Please design the link from shoulder hub to elbow of a robot arm. Datum: shoulder axis, mid-plane; x forward, y left, z up. The foot meets the hub at z 110: M8 at (±58, ±53), 6 mm pins at x −65, 59. The elbow axis is at z 650; the elbow, 110 wide, turns from −61° to 202°, with the forearm pointing forward at 0° and rising with the angle. The forearm rolls about its own length, on an axis 30 above the elbow's at 0°; from 86 out, its corners swing at R63.

Side faces are y ±72. Places there are (s, t) from the elbow axis: s up a line leaning 7.5° forward, t rearward.

Both: covers R61 at s 0 and −151, M4 (3/−141, ±54).

Left: reducer against y 64, sixteen M4 and two 4 mm pins on Ø77; flange Ø52 with O-ring 52 × 1.5 under its rim, four M3 on Ø61; motor 60 square, 108 long, at s −164.5, M4 (−128.5/−170.5, ±38.5); stop pin Ø14 (−69.4, −4.2), M4 12 either side.

Right: journal Ø62, six M4 on Ø71; tie bar M4 (−128.5, ±47); board M3 (−55.5/−97.5, 42); earth M4 (−69.5, 12); gauge pin 5 mm, x 35, z 680.

Cables run inside. Peak 802 N m; 500 yearly.

A motor, a cable way and a forked elbow bearing in one link call for a casting: A356, sand cast with one core inside and one between the cheeks, then milled from below, left and right.

The lower part is a closed tube, about 108 by 110 mm at the waist with 7 mm walls, since a closed section resists twist and bending best. The four M8 screws sit in corner pockets on a 12 mm flange, where a key reaches them from the side.

Above, the tube becomes two cheeks with inner faces at y ±57.5. A saddle of R46 between them roofs the motor, which slides in through a window on the left; a window on the right opens the cable room. The reducer cannot pass a plain 115 mm gap with its seat at y 64, so a channel 92 mm wide in the left cheek lets it slide in from above. The cheeks are also hollowed where the forearm's corners roll near both ends of the elbow's travel.

The part in CadQuery (millimetres):

```python
"""Upper arm."""

import math
import cadquery as cq


class Side:
    """A side of a piece: its outward normal n, and the directions a and b in which places on it are given."""

    def __init__(self, n, a, b):
        self.n, self.a, self.b = n, a, b

    @property
    def hand(self):
        return round(cq.Vector(self.a).cross(cq.Vector(self.b)).dot(cq.Vector(self.n)))

    def point(self, level, at=(0, 0)):
        return cq.Vector(self.n) * level + cq.Vector(self.a) * at[0] + cq.Vector(self.b) * at[1]

    def place(self, level, at=(0, 0), turn=0):
        """Where a round piece stands: z along the normal, x turned from a toward b."""
        return cq.Plane(self.point(level, at), self.point(0, polar(1, turn)), cq.Vector(self.n))

    def lay(self, level):
        """Where an outline lies on this side, with its x along a and its y along b."""
        return cq.Plane(self.point(level), cq.Vector(self.a), cq.Vector(self.n) * self.hand)


class Flat:
    """A milled face or pocket: all metal inside the outline goes, from the level up to its height."""

    def __init__(self, name, side, level, outline, height=7):
        self.name, self.side, self.level = name, side, level
        self.outline, self.height = outline, height


class Seat:
    """A round seat from the level of its mouth down to that of its floor. A fit is bored and has a lead-in."""

    def __init__(self, name, side, mouth, floor, d, fit=False, at=(0, 0)):
        self.name, self.side, self.mouth, self.floor = name, side, mouth, floor
        self.d, self.fit, self.at = d, fit, at


class BackFace:
    """A round face that looks away from the side, cut through the bore in its middle."""

    def __init__(self, name, side, level, d, bore, at=(0, 0), height=6):
        self.name, self.side, self.level = name, side, level
        self.d, self.bore, self.at, self.height = d, bore, at, height


class Holes:
    """A pattern of drilled, tapped or reamed holes."""

    def __init__(self, name, side, level, points, d, depth, kind="drill"):
        self.name, self.side, self.level, self.points = name, side, level, points
        self.d, self.depth, self.kind = d, depth, kind

    @property
    def drill(self):
        """Diameter and depth of the drill."""
        if self.kind == "tap":
            return round(self.d - PITCH[self.d], 2), self.depth + 2.5 * PITCH[self.d]
        return (round(self.d - (0.2 if self.d < 13 else 0.25), 2), self.depth + 1) if self.kind == "ream" else (self.d, self.depth)


class Reducer:
    """The circular spline's fastening on a hat-type strain wave reducer."""

    def __init__(self, spline_circle, spline_screws, dowel):
        self.spline_circle, self.spline_screws, self.dowel = spline_circle, spline_screws, dowel

    @property
    def spline_points(self):
        return ring(self.spline_circle, self.spline_screws, 180 / self.spline_screws)

    @property
    def dowel_points(self):
        """A spline that slides in sideways between two cheeks is centred by a round dowel and a diamond pin."""
        return ring(self.spline_circle, 2, 90)


class Stage:
    """A toothed belt from a motor's pulley to a driven one."""

    def __init__(self, pitch, driver, driven, teeth):
        self.pitch, self.driver, self.driven, self.teeth = pitch, driver, driven, teeth

    def radius(self, teeth):
        return teeth * self.pitch / math.tau

    @property
    def centres(self):
        r1, r2, distance = self.radius(self.driver), self.radius(self.driven), self.teeth * self.pitch / 2
        for _ in range(8):
            lean = math.asin((r2 - r1) / distance)
            distance = (self.teeth * self.pitch - math.pi * (r1 + r2) - 2 * lean * (r2 - r1)) / (2 * math.cos(lean))
        return distance


def polar(r, angle, at=(0, 0)):
    return at[0] + r * math.cos(math.radians(angle)), at[1] + r * math.sin(math.radians(angle))


def ring(d, count, start=0, at=(0, 0)):
    return [polar(d / 2, start + 360 * k / count, at) for k in range(count)]


def four(a, b, at=(0, 0)):
    return [(at[0] + i * a, at[1] + j * b) for i, j in ((1, 1), (-1, 1), (-1, -1), (1, -1))]


def about(at, angle, items):
    """Points or an outline, turned by the angle and moved to a place."""
    return [(*polar(b, angle + 90, polar(a, angle, at)), *rest) for a, b, *rest in items]


def grown(outline, by):
    return [(a, b, r + by) for a, b, r in outline]


def oblong(a0, a1, b0, b1, r):
    return [(a1 - r, b0 + r, r), (a1 - r, b1 - r, r), (a0 + r, b1 - r, r), (a0 + r, b0 + r, r)]


def gland(side, level, oring, at=(0, 0), spread=2.7):
    """The counterbore of an O-ring (bore, cord), so many cords wider than its bore."""
    return Seat("O-ring", side, level, level - SQUEEZED * oring[1], oring[0] + spread * oring[1], False, at)


def slot(at, travel, width):
    return [(at[0] - travel / 2, at[1], width / 2), (at[0] + travel / 2, at[1], width / 2)]


def corners(*points):
    """The outline of an anticlockwise polygon whose corners (a, b, r) are rounded."""
    outline = []
    for before, (a, b, r), after in zip(points[-1:] + points[:-1], points, points[1:] + points[:1]):
        u = cq.Vector(before[0] - a, before[1] - b).normalized()
        v = cq.Vector(after[0] - a, after[1] - b).normalized()
        centre = cq.Vector(a, b) + (u + v) * (r / abs(u.cross(v).z) if r else 0)
        outline.append((centre.x, centre.y, math.copysign(r, v.cross(u).z)))
    return outline


def arcs(outline):
    """Each circle's share of an outline: its start, middle and end, and its radius."""
    def normal(p, q):
        return math.degrees(math.atan2(q[1] - p[1], q[0] - p[0]) - math.acos((p[2] - q[2]) / math.dist(p[:2], q[:2])))

    shares = []
    for before, circle, after in zip(outline[-1:] + outline[:-1], outline, outline[1:] + outline[:1]):
        start, end, r = normal(before, circle), normal(circle, after), circle[2]
        sweep = (end - start) % 360 if r > 0 else -((start - end) % 360)
        shares.append((*(polar(r, start + sweep * k / 2, circle) for k in range(3)), r))
    return shares


UPPER_ARM = 650
J4_OFFSET = 30
J3_AT = (0, UPPER_ARM)
J4_AT = (0, J4_OFFSET)
RANGE = {"J3": (-61, 202)}
TOP, BOTTOM = (Side((0, 0, way), (1, 0, 0), (0, 1, 0)) for way in (1, -1))
LEFT, RIGHT = (Side((0, way, 0), (1, 0, 0), (0, 0, 1)) for way in (1, -1))
FRONT = Side((1, 0, 0), (0, 1, 0), (0, 0, 1))
DRAFT = 1.2
LEAN = math.tan(math.radians(DRAFT))
STOCK = 3  # left on cast faces that are machined
PRINT = 22  # a core runs this far into the mould
LEAD = 0.5  # lead-in chamfer
SQUEEZED = 0.8  # an O-ring's groove is this share of its cord deep
DRILL_POINT = 140
PITCH = {3: 0.5, 4: 0.7}
CLEAR = {4: 4.5, 8: 9}
REDUCER_25 = Reducer(77, 16, (4, 16))
J3_BELT = Stage(5, 20, 36, 94)
TIE_BAR = 47
GYRO_SCREWS = [(-21, 0), (21, 0)]
HUB_TOP = 110
ARM_BOLTS, ARM_DOWELS, ARM_FLANGE = four(58, 53), [(-65, 0), (59, 0)], 122
ARM_SCOOP, ARM_SCOOP_R, ARM_EDGE = (43, 45), 12, 3.5  # the inner corner of the scoops for these bolts and its radius; radius of the fork's long edges
ARM_ROWS = [(HUB_TOP - 6, 64.5, -73, 70, 4), (147, 61, -71, 60, 17), (189, 57, -68, 48, 33), (231, 54, -68, 42, 46), (274, 54, -70, 40, 50),
            (316, 58, -71, 41, 47), (358, 64, -75, 46, 34), (400, 68, -80, 47, 18), (443, 70, -79, 45, 4)]  # z, half width, rear, front, corner radius
ARM_ROOM = [(HUB_TOP - 9, 53, -53, 50, 38), (145, 52, -58, 50, 42), (189, 50, -60, 41, 42), (231, 47, -61, 35, 41), (274, 47, -63, 33, 43),
            (316, 51, -64, 34, 41), (362, 58, -68, 39, 27), (408, 61, -73, 40, 12)]
ARM_IN = 56
ARM_OUT = 72
ARM_TURN, ARM_LOBE_R, ARM_LOBES = 82.5, 61, 151
J3_MOTOR_AT = polar(-J3_BELT.centres, ARM_TURN, J3_AT)
ARM_LOBE_AT = polar(-ARM_LOBES, ARM_TURN, J3_AT)
ARM_COVER = [(0, 0, ARM_LOBE_R), (ARM_LOBES, 0, ARM_LOBE_R)]
ARM_COVER_SCREWS = four(72, 54, (82, 0))
SADDLE_R, SADDLE_FILLET = 46, 18
ROLL_R, ROLL_STEPS, ROLL_OVERRUN = 65.5, ((74, -9), (83, 0), (114, 0), (135, -9)), 4  # the cheeks are hollowed where the forearm's corners roll at the ends of J3
ARM_BORE, J3_TRUNNION_BORE = 52, 62
J3_FACE, J3_CHANNEL = 64, 92  # the reducer's seat lies in a channel of the left cheek, by which it slides in
J3_PLATE_SLOTS = four(21, 38.5, (15, 0))
J3_FLANGE_CIRCLE = 61
J3_TRUNNION_CIRCLE = 71
J3_FLANGE_ORING = (ARM_BORE, 1.5)
ARM_TIE_AT = polar(36, ARM_TURN, J3_MOTOR_AT)
ARM_GYRO_AT = about(J3_MOTOR_AT, ARM_TURN, [(88, 42)])[0]
J3_PIN_AT = polar(69.5, -94, J3_AT)
J3_PIN = (14, 22)
J3_PIN_SCREWS = ring(24, 2)
J3_ZERO, J3_ZERO_PIN = (35, J4_OFFSET), 5  # at zero a gauge pin goes through the right cheek into the elbow; a key for the set screws of a pulley inside the elbow goes in the same way
ARM_COVER_HOLES = [Holes("side cover", side, ARM_OUT, about(ARM_LOBE_AT, ARM_TURN, ARM_COVER_SCREWS), 4, 8, "tap") for side in (LEFT, RIGHT)]
J3_SPLINE_HOLES = Holes("circular spline", LEFT, ARM_OUT, about(J3_AT, ARM_TURN, REDUCER_25.spline_points), CLEAR[4], ARM_OUT - J3_FACE + 1)
J3_DOWELS = Holes("spline's dowels", LEFT, ARM_OUT, about(J3_AT, ARM_TURN, REDUCER_25.dowel_points), REDUCER_25.dowel[0], ARM_OUT - J3_FACE + 1, "ream")
ARM_EARTH_HOLE = Holes("earth", RIGHT, ARM_OUT, about(J3_MOTOR_AT, ARM_TURN, [(95, 12)]), 4, 9, "tap")
J3_FLANGE_HOLES = Holes("bearing flange", LEFT, ARM_OUT, ring(J3_FLANGE_CIRCLE, 4, 0, J3_AT), 3, 4.8, "tap")
J3_TRUNNION_HOLES = Holes("trunnion", RIGHT, ARM_OUT, ring(J3_TRUNNION_CIRCLE, 6, 0, J3_AT), 4, 8, "tap")
J3_PLATE_HOLES = Holes("motor plate", LEFT, ARM_OUT, about(J3_MOTOR_AT, ARM_TURN, J3_PLATE_SLOTS), 4, 8.5, "tap")
J3_PIN_HOLE = Holes("stop pin", LEFT, ARM_OUT, [J3_PIN_AT], J3_PIN[0], ARM_OUT - ARM_IN + 1, "ream")
J3_PIN_SCREW_HOLES = Holes("stop pin's flange", LEFT, ARM_OUT, about(J3_PIN_AT, ARM_TURN + 90, J3_PIN_SCREWS), 4, 8, "tap")
ARM_TIE_HOLES = Holes("tie bar", RIGHT, ARM_OUT, ring(2 * TIE_BAR, 2, ARM_TURN + 90, ARM_TIE_AT), 4, 8, "tap")
ARM_GYRO_HOLES = Holes("gyro board", RIGHT, ARM_OUT, about(ARM_GYRO_AT, ARM_TURN, GYRO_SCREWS), 3, 8, "tap")
ARM_CUTS = [
    Flat("foot", BOTTOM, -HUB_TOP, oblong(-85, 85, -80, 80, 10)),
    Holes("bolts", BOTTOM, -HUB_TOP, ARM_BOLTS, CLEAR[8], ARM_FLANGE - HUB_TOP + 4), Holes("dowels", BOTTOM, -HUB_TOP, ARM_DOWELS, 6, 8, "ream"),
    *[Flat("cover seat", side, ARM_OUT, about(ARM_LOBE_AT, ARM_TURN, grown(ARM_COVER, 6))) for side in (LEFT, RIGHT)],
    *[Flat("bolt seat", side, 45.5, oblong(x - 17, x + 17, ARM_FLANGE, ARM_FLANGE + 12, 3.2), 21) for side in (LEFT, RIGHT) for x in (-65, 65)],
    Seat("bearing flange", LEFT, ARM_OUT, J3_FACE - 4, ARM_BORE, True, J3_AT),
    gland(LEFT, ARM_OUT, J3_FLANGE_ORING, J3_AT),
    BackFace("seat of the circular spline", LEFT, J3_FACE, J3_CHANNEL - 2, ARM_BORE, J3_AT),
    Seat("trunnion", RIGHT, ARM_OUT, ARM_IN, J3_TRUNNION_BORE, True, J3_AT),
    *ARM_COVER_HOLES, J3_SPLINE_HOLES, J3_DOWELS, J3_FLANGE_HOLES, J3_TRUNNION_HOLES, J3_PLATE_HOLES, J3_PIN_HOLE, J3_PIN_SCREW_HOLES, ARM_TIE_HOLES, ARM_GYRO_HOLES, ARM_EARTH_HOLE,
    Holes("zero pin", RIGHT, ARM_OUT, about(J3_AT, 0, [J3_ZERO]), J3_ZERO_PIN, ARM_OUT - ARM_IN, "ream"),
]


def wire(side, level, outline):
    """An outline, laid on a side at a level."""
    shares = arcs(outline)
    path = cq.Workplane(side.lay(level)).moveTo(*shares[0][0])
    for (_, middle, end, r), following in zip(shares, shares[1:] + shares[:1]):
        if r:
            path = path.threePointArc(middle, end)
        path = path.lineTo(*following[0])
    return path.wire()


def prism(side, outline, low, high):
    return wire(side, low, outline).extrude((high - low) * side.hand)


def rod(side, d, low, high, at=(0, 0)):
    return cq.Workplane(side.place(low, at, 37)).circle(d / 2).extrude(high - low)


def tapered(side, outline, *steps):
    """A body through the outline, grown at each of the steps (level, growth)."""
    return cq.Workplane(obj=cq.Solid.makeLoft([wire(side, level, grown(outline, growth)).val() for level, growth in steps], True))


def boss(side, outline, root, top, lean=LEAN):
    """A drafted boss that has the outline at its top."""
    return tapered(side, outline, (root, abs(top - root) * lean), (top, 0))


def drafted(outline, half):
    """A body across a link, drafted both ways from the parting at y = 0."""
    return tapered(LEFT, outline, (-half, 0), (0, half * LEAN), (half, 0))


def section(half, low, high, r):
    """A link's section, symmetric about the parting and drafted from it: a rounded rectangle."""
    flank = [(half, low, r), (half, high, r)]
    return corners((0, low - 1.2 * LEAN * half, 0), *flank, (0, high + 1.2 * LEAN * half, 0), *[(-a, b, r) for a, b, r in flank[::-1]])


def lofted(side, rows):
    return cq.Workplane(obj=cq.Solid.makeLoft([wire(side, level, section(*sizes)).val() for level, *sizes in rows]))


def turned(profile):
    """A body of revolution about z."""
    return cq.Workplane("XZ").polyline(profile).close().revolve(360, (0, 0, 0), (0, 1, 0))


def cutter(cut):
    """The room that a machined feature takes out."""
    if isinstance(cut, Flat):
        return prism(cut.side, cut.outline, cut.level, cut.level + cut.height)
    if isinstance(cut, BackFace):
        return rod(cut.side, cut.d, cut.level - cut.height, cut.level, cut.at)
    if isinstance(cut, Seat):
        r = cut.d / 2
        mouth = [(r, cut.mouth - LEAD), (r + LEAD, cut.mouth)] if cut.fit else [(r, cut.mouth)]
        seat = turned([(0, cut.floor), (r, cut.floor), *mouth, (0, cut.mouth)]).val()
        return cq.Workplane(obj=seat.moved(cq.Location(cut.side.place(0, cut.at, 11))))
    d, depth = cut.drill
    profile = [(0, -depth - d / 2 / math.tan(math.radians(DRILL_POINT / 2))), (d / 2, -depth)]
    if cut.kind != "drill":
        profile += [(d / 2, -cut.depth), (cut.d / 2, -cut.depth)]
    hole = turned([*profile, (cut.d / 2, 0.5), (0, 0.5)]).val()
    return cq.Workplane("XY").newObject([hole.moved(cq.Location(cut.side.place(cut.level, at))) for at in cut.points])


def upper_arm_skin():
    z, half, rear, front, _ = ARM_ROWS[-1]
    fork = drafted([(rear + 5.5, z - 1, 4), (front - 5.5, z - 1, 4), (*J3_AT, ARM_LOBE_R - 1), (*ARM_LOBE_AT, ARM_LOBE_R - 1)], half - 0.5)
    skin = (
        lofted(Side(TOP.n, TOP.b, TOP.a), ARM_ROWS)
        .intersect(drafted(oblong(-120, 120, HUB_TOP - STOCK, z + 9, 1), half + 2))
        .union(fork.faces("|Y").edges().fillet(ARM_EDGE))
    )
    for side in (LEFT, RIGHT):
        skin = skin.union(boss(side, about(ARM_LOBE_AT, ARM_TURN, grown(ARM_COVER, -0.2)), ARM_IN + 2, ARM_OUT + STOCK))
    x, y = ARM_SCOOP
    scoop = prism(TOP, corners((x, y, ARM_SCOOP_R), (100, y, 1), (100, 80, 1), (x - 1, 80, 1)), HUB_TOP, 260)
    scoop = scoop.cut(drafted(oblong(-110, 110, HUB_TOP - 9, ARM_FLANGE + 1.5, 1), 81))
    return (
        skin.cut(scoop)
        .cut(scoop.mirror("YZ"))
        .cut(scoop.mirror("XZ"))
        .cut(scoop.rotate((0, 0, 0), (0, 0, 1), 180))
    )


def upper_arm_gap():
    """The room between the cheeks, over the saddle that covers the motor."""
    z, _, rear, front, _ = ARM_ROWS[-1]
    gap = prism(LEFT, [(rear - 22, z - 20, 0), (*J3_MOTOR_AT, -SADDLE_R), (front + 16, z - 40, 0), (140, z - 40, 0), (140, 740, 0), (-160, 740, 0), (-160, z - 20, 0)], -ARM_IN - 1.5, ARM_IN + 1.5)
    room = (
        gap.edges()
        .filter(lambda e: abs(e.Center().y) > ARM_IN and -110 < e.Center().x < 70 and z - 19 < e.Center().z < 600)
        .fillet(SADDLE_FILLET)
        .union(prism(LEFT, about(J3_AT, 90, slot((20, 0), 40, J3_CHANNEL)), ARM_IN, J3_FACE + 1))
        .cut(rod(LEFT, J3_CHANNEL - 4, J3_FACE - STOCK, ARM_OUT, J3_AT))
    )
    for limit, way in zip(RANGE["J3"], (-1, 1)):
        roll = (
            tapered(FRONT, about(J4_AT, -90 * way, slot((15, 0), 30, 2 * ROLL_R)), *ROLL_STEPS)
            .rotate((0, 0, 0), (0, 1, 0), -limit - way * ROLL_OVERRUN)
            .translate((0, 0, UPPER_ARM))
            .cut(rod(LEFT, 2 * SADDLE_R + 6, -35, 35, J3_MOTOR_AT))
        )
        room = room.union(roll)
    return room


def upper_arm_room():
    half = ARM_IN - 3
    hollow = prism(LEFT, [(*J3_MOTOR_AT, SADDLE_R - 5), (-58, 402, 9), (24, 402, 9)], -half, half)
    return (
        lofted(Side(TOP.n, TOP.b, TOP.a), ARM_ROOM)
        .union(hollow.faces("|Y").edges().fillet(4))
        .union(boss(LEFT, about(J3_MOTOR_AT, ARM_TURN, oblong(-32.5, 32.5, -31, 31, 8)), ARM_IN - 6, ARM_OUT + PRINT))
        .union(boss(RIGHT, about(J3_MOTOR_AT, ARM_TURN, oblong(-38, 33, -30, 30, 16)), ARM_IN - 6, ARM_OUT + PRINT))
    )


arm = upper_arm_skin().cut(upper_arm_gap()).cut(upper_arm_room())
for cut in ARM_CUTS:
    arm = arm.cut(cutter(cut))

result = arm
```
